- Covers a battery bay in a cart's deck and must carry the same load as the deck: 98 kPa all over.
- Opening 850 x 660 mm; the deck is 10 mm thick and the tops must be flush.
- Support from below: ledges 25 mm wide along the two short edges, and two cross ribs, 20 thick, 150 either side of the middle.
- The seams along the two long edges are the bay's gas outlet. The frame is open below them over 760 mm of length, and 43 cm² is needed in all.
- Lifted by crane from one M10 eye; about 55 kg with its ribs.
- 100 a year, in a dusty shop.

With the ribs below, a 10 mm plate matches the deck and is stiff enough. The longest outer span, rib to ledge, is 250 mm: 0.0981 x 250² / 8 / 16.7 = 46 MPa, so S235 will do. It is laser-cut and painted.

The plate measures 846 x 652, which makes the gaps unequal on purpose. The short edges have 2 mm, enough to drop it in, and still lie 23 mm on their ledges. The long edges have 4 mm, because they are the vent: 2 x 4 x 760 = 61 cm². At 2 mm they would give 30 cm² and fail.

The corners have 5 mm radii. One M10 thread in the middle takes the eye, so the plate hangs level. Ten millimetres of thread is ample for 540 N.

The part in build123d (millimetres):

```python
"""Hatch."""

from build123d import *

PLATE_T = 10
HATCH_L, HATCH_W, HATCH_GAP = 850, 660, 2
VENT_GAP = 4  # the hatch's long seams are the battery bay's high outlet, 60 cm2
EYE_M = 10
HUNG = (Align.CENTER, Align.CENTER, Align.MAX)


def drill(places, d, z=0, depth=None):
    """Holes down from the height z, or right through."""
    with Locations(*[(x, y, z) for x, y in places]):
        if depth:
            Cylinder(d / 2, depth, align=HUNG, mode=Mode.SUBTRACT)
        else:
            Hole(d / 2)


with BuildPart() as part:
    with BuildSketch():
        RectangleRounded(HATCH_L - 2 * HATCH_GAP, HATCH_W - 2 * VENT_GAP, 5)
    extrude(amount=PLATE_T)
    drill([(0, 0)], EYE_M)

result = part.part
```
